A reception robot has fixed, hollow arms that visitors will tug at. Each hangs from the end of a flat steel shoulder beam by the bracket I need from you.

Datum: the beam's top face, on the line through both shoulders, with x outward from the robot's middle. The beam has M6 threads at x 86 and 108, reached from above. The arm's flat face is at x 138. It holds three M5 threaded nuts whose heads stand 1 mm proud, on a 28 mm circle centred 36 mm above the beam, one of them at the top. A thin collar covers everything, 80 mm above the beam and 50 mm in front and behind.

Allow for 50 N in any direction at the hand, 284 mm below the circle's centre and 176 mm in front. The arm is joined to the bracket on the bench. Yearly number: 240.

A right-angle bracket joins the level beam to the upright arm face. It is laser-cut from 5 mm S355, bent once and zinc plated.

The worst pull is sideways at the hand. At the lower pair of arm holes it gives 50 N × 277 mm = 13.9 N m. The 50 mm width less two 5.5 mm holes takes that at about 85 MPa. The hand's 176 mm of reach adds a twist of 8.8 N m, or about 30 MPa of shear. Together that is about 100 MPa, under a third of the yield strength.

The leg's outer face lies at x 137, so it seats on the nut heads and not on the plastic. It is 60 mm high, with 18 mm corners that stay inside the collar. The foot runs in to x 75 and has two 6.6 mm holes in line. Both bolts go in from above, so the finished arm is simply set on the beam and bolted down.

CAD program (CadQuery, mm):

```python
"""Arm bracket. Screwed to the arm on the bench, and from above to the shoulder beam"""

import math
import cadquery as cq

CLEAR = {2: 2.4, 2.5: 2.9, 3: 3.4, 4: 4.5, 5: 5.5, 6: 6.6, 8: 9}  # ISO 273 clearance holes
RIVET_HEAD = 1
SHOULDER_X = 138
SHOULDER_Z = 1205
SHOULDER_PCD = 28
ARM_BRACKET_W, ARM_BOLT_X = 50, (86, 108)
PLATE_T = 6
COLUMN_TOP = 1158
BEAM_T = 5
BEAM_Z = COLUMN_TOP + PLATE_T
BEAM_TOP = BEAM_Z + BEAM_T


def ring_of(d, count, start=0):
    return [(d / 2 * math.cos(math.radians(start + 360 * k / count)), d / 2 * math.sin(math.radians(start + 360 * k / count))) for k in range(count)]


def bend_size(t):
    """Outer radius of a bend in sheet of that thickness."""
    return 2 * t + 1


SHOULDER_HOLES = ring_of(SHOULDER_PCD, 3, 90)

face, axis = SHOULDER_X - RIVET_HEAD, SHOULDER_Z - BEAM_TOP
back, top = ARM_BOLT_X[0] - 11, axis + 24
r = bend_size(BEAM_T)

bracket = (
    cq.Workplane("XZ")
    .moveTo(back, 0)
    .lineTo(face - r, 0)
    .tangentArcPoint((face, r), relative=False)
    .lineTo(face, top)
    .lineTo(face - BEAM_T, top)
    .lineTo(face - BEAM_T, r)
    .tangentArcPoint((face - r, BEAM_T), relative=False)
    .lineTo(back, BEAM_T)
    .close()
    .extrude(ARM_BRACKET_W / 2, both=True)
)
bracket = bracket.edges("|Z and <X").fillet(6)
bracket = bracket.edges("|X and >Z").fillet(18)

arm_holes = (
    cq.Workplane("XY")
    .pushPoints([(x, 0) for x in ARM_BOLT_X])
    .circle(CLEAR[6] / 2)
    .extrude(BEAM_T)
)
shoulder_holes = (
    cq.Workplane("YZ", origin=(face, 0, axis))
    .pushPoints(SHOULDER_HOLES)
    .circle(CLEAR[5] / 2)
    .extrude(-BEAM_T)
)

result = bracket.cut(arm_holes).cut(shoulder_holes)
```
